- Connects a scroll pump's exhaust port to the customer's KF16 line.
- Pump end: a 1/4 NPT female thread in an aluminium face, the datum.
- Line end: ISO-KF 16 flange, rim 30 mm across and 3 thick, back at 15°, recess 17.2 mm for the centring ring.
- A plastic cover crosses about 12 mm out from the datum, with a slot 22 mm wide; beside the slot it bulges to 30 mm. The clamp has to close outside it.
- Carries 16 m³/h of warm, sometimes wet air, at up to 0.45 bar gauge.
- The cover slides off past this part, which stays in the pump.
- Tightened with an ordinary spanner.

Wet exhaust air and a flange that is clamped again and again suggest stainless 304, turned in one piece from bar.

The flange face stands 44 mm out from the threaded face. That is 14 mm beyond the cover's bulge, for the clamp. With 10 mm of thread inside the port, the part is 54 mm long.

Behind the flange the body is milled to a 14 mm hexagon as far as the thread. A spanner fits wherever there is room, and the corners, 16.2 mm across, pass the 22 mm slot with almost 3 mm on each side.

The bore is 9 mm, which leaves 2.5 mm of wall at the flats. With the pump's inlet open, 16 m³/h runs through it at about 70 m/s, worth roughly 0.03 bar, a small part of the 0.45 bar allowed. The taper thread seals with PTFE tape, so no O-ring is needed here.

The part in build123d (millimetres):

```python
"""Exhaust adapter. z = 0 is the flange face, and z runs toward the pump; the brief's datum, the port's threaded face, is at z = 44."""

import math
from build123d import *

EXHAUST_OUT = 166
NPT_D = 13.7
NPT_L = 10
EXHAUST_FACE = 122
ADAPTER_AF = 14
CUT = Mode.SUBTRACT


def outline(*points, mirrored=False):
    """A face through points; a pair of points is an arc through the first to the second. mirrored adds the half beyond x = 0."""
    with BuildSketch() as sketch:
        with BuildLine():
            here = points[0]
            for step in points[1:] if mirrored or points[-1][-1] == here else (*points[1:], here):
                here = (ThreePointArc(here, *step) if isinstance(step[0], tuple) else Line(here, step)) @ 1
            if mirrored:
                mirror(about=Plane.YZ)
        make_face()
    return sketch.face()


def turned(*points):
    """An outline of (radius, z), revolved."""
    with BuildPart() as body:
        with BuildSketch(Plane.XZ):
            add(outline(*points))
        revolve(axis=Axis.Z)
    return body.part


def pegs(d, z0, z1, places=((0, 0),), draft=0):
    """Round bosses or holes, d across at z0, narrowing by draft toward z1."""
    peg = turned((0, z0), (d / 2, z0), (d / 2 - abs(z1 - z0) * math.tan(math.radians(draft)), z1), (0, z1))
    return [Pos(*place) * peg for place in places]


def hexagon(flats):
    with BuildSketch() as sketch:
        RegularPolygon(flats / 2, 6, major_radius=False)
    return sketch.face()


def kf_back(rim, tube):
    """ISO-KF flange: 3 thick at the rim, the back rising at 15 degrees."""
    return [(rim / 2, 0), (rim / 2, 3), (tube / 2, 3 + (rim - tube) / 2 * math.tan(math.radians(15)))]


KF16_RECESS = 17.2
KF_DEEP = 2.5
ADAPTER_BORE = 9
ADAPTER_L = EXHAUST_OUT - EXHAUST_FACE + NPT_L
ADAPTER = [*kf_back(30, 16.4), (8.2, ADAPTER_L - 15), (NPT_D / 2, ADAPTER_L - 14), (NPT_D / 2, ADAPTER_L - 1), (NPT_D / 2 - 1, ADAPTER_L)]

with BuildPart() as adapter:  # KF16 to 1/4 NPT
    add(turned((0, 0), *ADAPTER, (0, ADAPTER_L)))
    with BuildSketch(Plane.XY.offset(6)):
        Circle(10)
        add(hexagon(ADAPTER_AF), mode=CUT)
    extrude(amount=ADAPTER_L, mode=CUT)
    Hole(ADAPTER_BORE / 2)
    add(pegs(KF16_RECESS, 0, KF_DEEP), mode=CUT)

result = adapter.part
```
